Sealant enters a turning spindle through a fixed swivel body. We need the piece between that body and the bearing housing below. It must centre the body, back its seal, and keep leaked silicone out of the bearings. Datum: top of the housing's flange.

The flange is 100 in diameter, with a centring spigot 63.9 wide and 3 high. Four M6 screws on a circle of 85 pass down through it. The spindle has a collar 29 wide and 4 high, then a ground journal of 16 that reaches up to 40.

The swivel body is 56 in diameter, with a pilot 30 wide and 2 long underneath and four M5 threads on a circle of 45, open downward. Its 16 x 22 x 5 seal ends flush with the pilot.

Pressure is 80 bar, 160 at the relief valve. We make 60 a year.

All its working faces are round and share one axis, so it is turned from 6061 bar, 100 in diameter and 16 thick, then anodised.

Below, a 64 recess fits the spigot. It is 4.5 deep, which clears the turning collar by 0.5. Above, a 30.03 recess takes the pilot. It is 2.05 deep, so the body seats on its face and not on its pilot.

The bore is 16.2. The gap round the journal is kept to 0.1 so that the seal doesn't creep into it: at 160 bar its 179 mm² press down with 2.9 kN.

The upper recess is no deeper because the seal can also creep at its outer edge. Pressure pushes it down onto the cap, and the gap left under the pilot is open all round it. A recess 2.3 deep would leave 0.3 there, three times the gap at the journal. With the depth of 2.05 and the pilot's length each held to ±0.02, the gap stays between 0.01 and 0.09, and the body still seats on its face. The body's designer is asked to hold the pilot to 2 ±0.02.

What still passes the seal collects in a groove, 22 wide and 5 high, and leaves by a 4 mm hole to the rim, where it shows that the seal is worn.

The body's M5 screws come from below, with heads sunk 5.5 into the recess floor. Under them 6 of metal remain for about 1.5 kN per screw at 160 bar.

The model, in CadQuery:

```python
"""Swivel cap. Its close bore backs the seal."""

import cadquery as cq

CLEAR = {3: 3.4, 4: 4.5, 5: 5.5, 6: 6.6, 8: 9, 10: 11}
COUNTERBORE = {4: (8, 4.5), 5: (10, 5.5), 6: (11, 6.5)}
HOUSING_FLANGE = (100, 14)
HOUSING_PCD = 85
SWIVEL_CAP_T = 16
SWIVEL_PILOT = (30, 2)
SWIVEL_PCD = 45
PILOT_RELIEF = 0.05  # the swivel body seats on its face alone, and the seal can't creep under its pilot; recess depth and pilot length ±0.02
REGISTER, GALLERY, GALLERY_Z, WEEP_D = (64, 3), (22, 5), 9, 4  # the housing centres the cap; what passes the seal drains from a gallery
JOURNAL_D = 16
SPINDLE_COLLAR = (29, 4)


def turned(profile):
    """Revolves (diameter, z) corners about z."""
    return cq.Workplane("XZ").polyline([(d / 2, z) for d, z in profile]).close().revolve(360, (0, 0), (0, 1))


CAP_RECESS, CAP_BORE, CAP_FLOOR = SPINDLE_COLLAR[1] + 0.5, JOURNAL_D + 0.2, SWIVEL_CAP_T - SWIVEL_PILOT[1] - PILOT_RELIEF

d, t, pilot_d, low, high = HOUSING_FLANGE[0], SWIVEL_CAP_T, SWIVEL_PILOT[0], GALLERY_Z - GALLERY[1] / 2, GALLERY_Z + GALLERY[1] / 2

result = (
    turned([(REGISTER[0], 0), (d, 0), (d, t - 1), (d - 2, t), (pilot_d + 0.03, t), (pilot_d + 0.03, CAP_FLOOR), (CAP_BORE, CAP_FLOOR), (CAP_BORE, high), (GALLERY[0], high), (GALLERY[0], low), (CAP_BORE, low),
            (CAP_BORE, CAP_RECESS), (REGISTER[0], CAP_RECESS)])
    .copyWorkplane(cq.Workplane("XY", origin=(0, 0, t)))
    .polarArray(HOUSING_PCD / 2, 45, 360, 4)
    .hole(CLEAR[6], t)
    .copyWorkplane(cq.Workplane("YX", origin=(0, 0, CAP_RECESS)))
    .polarArray(SWIVEL_PCD / 2, 45, 360, 4)
    .cboreHole(CLEAR[5], *COUNTERBORE[5], depth=t)
    .copyWorkplane(cq.Workplane("YZ", origin=(d / 2, 0, GALLERY_Z)))
    .circle(WEEP_D / 2)
    .cutBlind(-((d - GALLERY[0]) / 2 + 1))
)
```
